A sheet steel service door, 616 mm wide, 548 mm high and 1.5 mm thick, twists when someone pushes on a corner, and then its foam seal leaks. Two level tubes already cross it inside, each 30 mm high and 15 mm deep, with 400 mm between their facing edges. Design the member that joins them near each side of the door, centred 235 mm from the door's middle. It lies against the skin and has 15.5 mm of depth before it would pass the door's folded lips. On one side a latch nut, 16 mm across flats, sits 37 mm outboard of its centre line. Above that nut a plate for the door switch's tongue, 40 mm square and 4 mm thick, hangs from the upper level tube, with its near edge 15 mm outboard of the same line. The load is a hand's push, outdoors in the wet. Each door takes two, so 1,200 a year.

The two level tubes can still turn relative to each other. Joining them at both sides makes a closed frame, and each joining member must itself resist twist, so I choose a closed section rather than a folded channel.

It is rectangular S235 tube, 30 × 15 mm with a 1.5 mm wall, sawn square to 400 mm. At 15 mm deep it matches the level tubes, so their inner faces lie level for welding, and it stays 0.5 mm below the lips. The level tubes' corners have a 3 mm radius, so its ends touch them over the middle 9 mm, and the weld fills the groove at the corner. The 30 mm side lies on the skin and gives room for stitch welds along both edges. It reaches 15 mm from its centre line, well short of the latch nut. It just touches the tongue's plate, so the plate is welded in after it, and no bead goes into the corner they share before then. The wall is as thick as the skin, so neither side of a stitch weld burns through first. There are no holes; paint goes on after welding.

CAD program (CadQuery, mm):

```python
"""Door upright, drawn lying along X about its own middle, with the door's depth along Z. Closes the two level tubes (the stiffeners) to a frame, which resists twist when the door's corner is pushed"""

import cadquery as cq

HINGE_Z = (184, 614)
STIFFENER_W = 30
STIFFENER_H = 15
STIFFENER_T = 1.5
UPRIGHT_L = HINGE_Z[1] - HINGE_Z[0] - STIFFENER_W
length = UPRIGHT_L

bore = (
    cq.Workplane("XY")
    .box(length, STIFFENER_W - 2 * STIFFENER_T, STIFFENER_H - 2 * STIFFENER_T)
    .edges("|X")
    .fillet(STIFFENER_T)
)

tube = (
    cq.Workplane("XY")
    .box(length, STIFFENER_W, STIFFENER_H)
    .edges("|X")
    .fillet(2 * STIFFENER_T)
    .cut(bore)
)

result = tube
```
